We need the piece that joins a suction frame to a robot's tool flange. Datum is the flange's axis and front face; x is across, y toward the suction cups.

The flange is ISO 9409-1-50-4-M6: spigot 63 mm, four M6 on a 50 circle at 45°, a 6 mm dowel at (0, 25). Beyond the spigot a collar lies 8 mm behind the face; on it, on a 77 circle, stand sixteen M4 screw heads, 4 mm high. A 6 mm setting pin must reach the flange at (49, 0).

The frame is 40 mm slotted profile for M6 slot nuts, its back 12 mm ahead of the face. Slots run along x at y 49 and y -44, and along y at x ±100. From x -80 to 80 and y -24 to 29 there is open space.

Frame and panel weigh 21 kg, and the drive can twist with 178 N m at peak. The frame must come back to the same place after removal. 300 a year.

The flange's screws are too close together for the frame's slots, so a plate has to spread the load. It is 6061-T6, 15 mm thick and 228 by 124 mm, laser-cut, with the recess and all holes machined in one set-up so that they agree.

A 63 mm recess, 3 mm deep, fits over the spigot and centres the frame. It leaves 12 mm of plate between flange and rails. The rim round it stays 5 mm off the collar and 1 mm off the screw heads on it. The dowel sets the angle.

Six M6 holes meet the slots at (±55, 49), (±55, -44) and (±100, 2). At 5 kN each their friction holds about 5 × 0.15 × 488 = 366 N m, twice the peak. The four flange screws give about 135 N m, and the dowel takes the rest. Their heads lie in the open space between the rails, so the whole gripper comes off from the front. A 6.6 mm hole lets the setting pin through.

CAD program (FreeCAD, mm):

```python
"""Adapter. z = 0 is the face that lies on the rails, and z points to the robot; the flange's front face is at z = 12.

The screws are first set out from the flange's face, with x forward, y as in the plate and z across."""

import math
import FreeCAD as App
import Part
from FreeCAD import Vector

GAUGE_PIN = 6
GAUGE_R = {"J1": 183, "J2": 146, "J3": 113, "J4": 88, "J5": 53, "J6": 49}
LEAD_IN = 0.5
FLANGE_D = 63
FLANGE_CIRCLE = 50
PROFILE = 40
FRAME_FOOT = -104
FRAME_BACK = 12
INNER_RAILS, TIE_AT = 100, 49
ADAPTER_THICK, ADAPTER_SIZE, ADAPTER_MIDDLE = 15, (228, 124), 4
X, Y, Z = Vector(1, 0, 0), Vector(0, 1, 0), Vector(0, 0, 1)


def polar(r, angle):
    return r * math.cos(math.radians(angle)), r * math.sin(math.radians(angle))


def ring(circle, count, start=0):
    """Points evenly spaced on a pitch circle."""
    return [polar(circle / 2, start + 360 * k / count) for k in range(count)]


METRIC = {3: (0.5, 3.4, 5.5, 2.5), 4: (0.7, 4.5, 7, 3), 5: (0.8, 5.5, 8.5, 4), 6: (1, 6.6, 10, 5), 8: (1.25, 9, 13, 6),
          10: (1.5, 11, 16, 8), 12: (1.75, 13.5, 18, 10), 16: (2, 18, 24, 14)}


def drilled(at, d, depth):
    """A hole from its mouth, down into the plate."""
    return Part.makeCylinder(d / 2, depth, at, -Z)


def seat(floor, d, high):
    """A round milled recess: the height of its floor, and how high it is cleared."""
    r, top = d / 2, floor + high
    profile = Part.makePolygon([Vector(0, 0, floor), Vector(r, 0, floor), Vector(r, 0, top - LEAD_IN),
                                Vector(r + LEAD_IN, 0, top), Vector(0, 0, top), Vector(0, 0, floor)])
    return Part.Face(profile).revolve(Vector(0, 0, 0), Z, 360)


ADAPTER_BOLTS = [Vector(FRAME_BACK, y, z) for y, z in ring(FLANGE_CIRCLE, 4, 45)]
RAIL_START = FRAME_FOOT + 2 * PROFILE
FRAME_BOLTS = [Vector(FRAME_BACK - ADAPTER_THICK, y, k * z)
               for y, z in ((TIE_AT, 55), (RAIL_START - PROFILE / 2, 55), (2, INNER_RAILS)) for k in (1, -1)]
ADAPTER_AT = App.Placement(Vector(FRAME_BACK, 0, 0), App.Rotation(Z, Y, -X, "ZXY"))  # its z looks at the wrist
to_plate = ADAPTER_AT.inverse()
ADAPTER_CUTS = [seat(FRAME_BACK, FLANGE_D, ADAPTER_THICK - FRAME_BACK),
                *[drilled(to_plate.multVec(p), METRIC[6][1], ADAPTER_THICK + 0.5) for p in FRAME_BOLTS],
                *[drilled(to_plate.multVec(p) + Z * FRAME_BACK, METRIC[6][1], FRAME_BACK + 0.5) for p in ADAPTER_BOLTS],
                drilled(Vector(0, FLANGE_CIRCLE / 2, FRAME_BACK), 6.05, FRAME_BACK + 2),
                drilled(Vector(GAUGE_R["J6"], 0, ADAPTER_THICK), METRIC[GAUGE_PIN][1], ADAPTER_THICK + 0.5)]  # the last lets the gauge pin through


def adapter_blank():
    w, h = ADAPTER_SIZE
    box = Part.makeBox(w, h, ADAPTER_THICK, Vector(-w / 2, ADAPTER_MIDDLE - h / 2, 0))
    return box.makeFillet(6, [e for e in box.Edges if e.BoundBox.ZLength > ADAPTER_THICK / 2])


plate = adapter_blank()
for cut in ADAPTER_CUTS:
    plate = plate.cut(cut)

result = plate
Part.show(result)
```
